In two joints of a robot neck, the far side of the moving link needs a short axle for a ball bearing of 10 × 19 × 5 mm. Measured from the link's face, the axle stands in a reamed 8 mm hole that is free for 7 mm inward, and the bearing lies from 4.7 to 9.7 mm outward behind a 0.2 mm shim; its inner ring is 12.9 mm across, and the ring must slide off again for service. A stop can load the bearing with 420 N across the axle, indoors, and ten axles are needed a year.

The axle carries 420 N at the middle of the bearing, 7.2 mm from the link. That bends the 8 mm shank with 3.0 N m, or 60 MPa, which 303 stainless steel bears easily. It is turned from bar.

The shank is 0.02 mm over its hole and is pressed in, so it needs no screw or thread. It goes 6.5 mm deep, 0.5 mm short of the space behind the hole.

A 12.5 mm collar stops the press at the right depth and then serves as the shoulder for shim and bearing. It is smaller than the inner ring's 12.9 mm, so it can't rub on the shield or the outer ring. The collar is 4.5 mm long, which places the shim. The journal is 10 mm thick and 5 mm long, with a slip fit for the ring. Both ends have 0.3 mm lead-in chamfers.

The part in build123d (millimetres):

```python
"""Stub axle."""

from functools import cache
from build123d import *

LEAD = 0.3  # lead-in chamfer of seats, spigots and shaft ends
PRESS = 0.02
BEARINGS = {  # bore, outside, width, flange diameter, flange width
    "6706": (30, 37, 4, 0, 0), "6802": (15, 24, 5, 0, 0), "6801": (12, 21, 5, 0, 0), "6701": (12, 18, 4, 0, 0),
    "6800": (10, 19, 5, 0, 0), "683": (3, 7, 3, 0, 0), "MF105": (5, 10, 4, 11.6, 0.8), "F695": (5, 13, 4, 15, 1)}
STUB_SHANK, STUB_DEEP, STUB_COLLAR, STUB_GAP = 8, 6.5, 12.5, 4.5  # stub axle


def chamfered(corners):
    """Corners (r, z) of a half section; a third number chamfers that corner."""
    out = []
    for before, corner, after in zip(corners[-1:] + corners, corners, corners[1:] + corners[:1]):
        here = Vector(corner[:2])
        out += [here + (Vector(p[:2]) - here).normalized() * corner[2] for p in (before, after)] if len(corner) > 2 else [here]
    return [(p.X, p.Y) for p in out]


def half_section(*corners):
    return Plane.XZ * Face(Wire.make_polygon(chamfered(list(corners))))


@cache
def make_stub_axle():
    bore, _, width, *_ = BEARINGS["6800"]
    shank = (STUB_SHANK + PRESS) / 2
    with BuildPart() as stub:
        revolve(half_section((0, -STUB_DEEP), (shank, -STUB_DEEP, LEAD), (shank, 0), (STUB_COLLAR / 2, 0), (STUB_COLLAR / 2, STUB_GAP),
                             (bore / 2, STUB_GAP), (bore / 2, STUB_GAP + width, LEAD), (0, STUB_GAP + width)), Axis.Z)
    return stub.part


result = make_stub_axle()
```
